We need 160,000 roller cores a year, 32 for each small robot car. The core is the hard middle of a free-turning wheel roller.

It turns on a fixed steel pin, 2 mm in diameter, with no grease. The hub's walls stand 24.4 mm apart along the pin and must not pinch it. Around it goes a soft tread, 21 mm long and centred, whose outside is a barrel 12.6 mm thick in the middle and 10.5 mm at its ends. The tread must not creep along the core when the car pushes sideways.

Normal load is up to 4.4 N across the pin, and 25 N if a pupil leans on the car. The core is slid onto its pin by hand.

Dry running on steel and a soft tread both point to polypropylene: it slides well enough, and suitable elastomers bond to it in the mould. At 160,000 a year, injection moulding is the only sensible process.

The core is 24 mm long, which leaves 0.2 mm at each hub wall. Outside it is a slight barrel, 8.8 mm in the middle and 8.4 mm toward the ends. That one-degree slope releases it from the mould, and also stops the tread from sliding off either way. It leaves about 1.9 mm for the tread in the middle and 1 mm at its ends.

The bore is 2.2 mm in the middle and opens to 2.4 mm at both ends, so two core pins can draw out in opposite directions. A small countersink at each end guides the steel pin in. The outer end corners are chamfered 0.5 mm.

CAD program (OpenSCAD, mm):

```openscad
// Roller core.

$fn = 96;

CORE_L = 24;
CORE_END_D = 8.4;
CORE_MID_D = 8.8; // the barrel locks the tread on
ROLLER_PIN_D = 2;
RUN = 0.2;

function lean(height, angle) = height * tan(angle);

end = CORE_L / 2;
bore = (ROLLER_PIN_D + RUN) / 2;
half = [
    [CORE_END_D / 2, end - 0.5],
    [CORE_END_D / 2 - 0.5, end],
    [bore + 0.4, end],
    [bore + lean(end, 0.5), end - 0.3]
];

rotate_extrude()
    polygon(concat(
        [[CORE_MID_D / 2, 0]],
        half,
        [[bore, 0]],
        [for (i = [len(half) - 1 : -1 : 0]) [half[i][0], -half[i][1]]]
    ));
```
